Driven pulley that turns a camera head about a vertical axis.

- Belt: 2GT, 6 mm wide. The pinion has 20 teeth and flanges on both sides; the reduction is 4.5:1.
- Shaft: 20 mm, with a flat 9.2 mm from its axis. The pulley is clamped between a 23.5 mm spacer above and a 32 mm lock nut below, 8 mm apart.
- It carries a magnet, 6 mm diameter and 12 mm long, which passes over a sensor 22 mm from the axis. The magnet's top is level with the pulley's, and its end sticks out below.
- Torque up to 0.6 N m, both ways, 60°/s.
- Dry, closed housing.
- One per camera, 20 a year.

The ratio asks for 4.5 x 20 = 90 teeth, which is 56.8 mm over the tips. A pulley 8 mm thick can be cut from aluminium plate: the 90 tooth grooves are drilled as 1.2 mm holes, then milling the rim opens them. At 20 a year that avoids a special cutter.

The pinion's flanges guide the belt, so this pulley needs none; the 6 mm belt has 1 mm to spare on each side.

The 20.05 mm bore has a matching flat, so the pulley cannot slip round if the nut loosens. At 0.6 N m the belt pulls with only 21 N.

The magnet sits in a 6.1 mm through hole at 22 mm radius. That leaves 2.9 mm to the lock nut and 2.6 mm to the tooth grooves.

The part in CadQuery (millimetres):

```python
"""Pan pulley."""

import math
import cadquery as cq

PAN_BEARING = (20, 32, 7)
SPINDLE_FLAT = 9.2
BELT_PITCH = 2
PITCH_LINE = 0.254
GROOVE_D = 1.2
GROOVE_SINK = 0.16
PAN_TEETH = 90
PAN_PULLEY_W = 8
PAN_MAGNET_HOLE = 6.1
PAN_MAGNET_AT = (0, -22)


def pulley_d(teeth):
    return teeth * BELT_PITCH / math.pi - 2 * PITCH_LINE


def toothed(teeth, width):
    return (
        cq.Workplane("XY")
        .circle(pulley_d(teeth) / 2)
        .extrude(width)
        .polarArray(pulley_d(teeth) / 2 - GROOVE_SINK, 0, 360, teeth)
        .circle(GROOVE_D / 2)
        .cutBlind(width)
    )


PULLEY_BORE, PULLEY_FLAT = PAN_BEARING[0] + 0.05, SPINDLE_FLAT + 0.05


def pulley_bore(width):
    half_flat = math.sqrt((PULLEY_BORE / 2) ** 2 - PULLEY_FLAT**2)
    return (
        cq.Workplane("XY")
        .moveTo(PULLEY_FLAT, -half_flat)
        .lineTo(PULLEY_FLAT, half_flat)
        .threePointArc((-PULLEY_BORE / 2, 0), (PULLEY_FLAT, -half_flat))
        .close()
        .extrude(width)
    )


result = (
    toothed(PAN_TEETH, PAN_PULLEY_W)
    .cut(pulley_bore(PAN_PULLEY_W))
    .pushPoints([PAN_MAGNET_AT])
    .circle(PAN_MAGNET_HOLE / 2)
    .cutBlind(PAN_PULLEY_W)
)
```
